To undo the centre bolt of a dredge's cutter head, the fitter has to stop the head from turning; this part gives his bar something to push against. It goes on the back of the spike ring in place of one screw head, 100 mm from the axis, and is held by an M8 × 65 socket screw whose thread needs 45 mm beyond this part. The screw's seat lies 7 mm deep in a recess whose outer wall is 7.5 mm from the screw's axis. Allow 100 N m on the centre bolt. The part stays on in service, in gritty water, with 30 made a year.

The recess leaves 7.5 mm beside the screw, so the foot is a spigot of 14 mm diameter. It is 7.5 mm long, which puts the wider body 0.5 mm clear of the ring's back and lets the foot bed on the proper seat.

Outside the recess the body grows to 26 mm and stands 21 mm proud, a good stop for a bar. The 65 mm screw less 45 mm leaves 20 mm under its head. An 8 mm deep counterbore above that hides the head, so neither bar nor stones strike it.

Holding 100 N m at 100 mm radius takes 1,000 N. It acts about 18 mm above the seat, at the body's middle. The 14 mm spigot with its 9 mm hole then sees 18,000 / 223 mm³, about 80 MPa.

All of it is round about one axis, so it is turned from S355 bar and painted.

The model, in OpenSCAD:

```openscad
// Ring boss. Stands out behind the ring on one of its screws; a bar against it holds the head while the end bolt is undone.

$fn = 96;

RING_RECESS = 7;
RING_BOSS = [26, 20];

d = RING_BOSS[0];
length = RING_BOSS[1];

rotate_extrude()
    polygon([
        [4.5, 0],
        [7 - 0.5, 0], [7, 0.5],
        [7, RING_RECESS + 0.5],
        [d / 2 - 0.5, RING_RECESS + 0.5], [d / 2, RING_RECESS + 1],
        [d / 2, length + 8 - 1], [d / 2 - 1, length + 8],
        [7, length + 8],
        [7, length],
        [4.5, length]
    ]);
```
